This is the straight middle of an upright pressure tank that stores chilled drinking water.

- Tank height over both ends: 172 mm. Each end piece is 24 mm high, 76.2 mm outside diameter and 2 mm thick stainless 304, and is butt welded on.
- A cooling coil with a 76.3 mm bore slides over the finished tank and is soldered to it along 115 mm.
- Heat must pass from the water through the wall to the coil.
- Working pressure 6.9 bar; no bursting at 20.7 bar.
- Always wet inside, with treated mains water at 4 to 27 °C; lead-free.
- 2,000 a year.

The end pieces are stainless 304, so the shell is too: it welds to them without a change of alloy and suits drinking water. Stock tube of 76.2 mm outside diameter needs only sawing and deburring, and is passivated after the tank is welded.

The length follows from the ends: 172 − 2 × 24 = 124 mm. That leaves 9 mm beyond the coil's 115 mm, so the coil can stay off both weld seams.

With a 1.2 mm wall the hoop stress is 0.69 × 36.9/1.2 = 21 MPa at working pressure and 64 MPa at three times that, well below the yield of 304. The wall is flush with the end pieces outside, which lets the coil pass over the seams. A plain cylinder with no holes keeps every pipe connection away from the soldered area.

The part in CadQuery (millimetres):

```python
"""Tank shell."""

import cadquery as cq

TANK_BOTTOM = 66
TANK_TOP = 238
TANK_D = 76.2
TANK_T = 1.2
HEAD_R = 16
HEAD_SKIRT = 8
SHELL_L = TANK_TOP - TANK_BOTTOM - 2 * (HEAD_R + HEAD_SKIRT)


def ring(outer, inner, length):
    return cq.Workplane("XY").circle(outer / 2).circle(inner / 2).extrude(length)


size = (TANK_D, TANK_T)
length = SHELL_L

result = ring(size[0], size[0] - 2 * size[1], length)
```
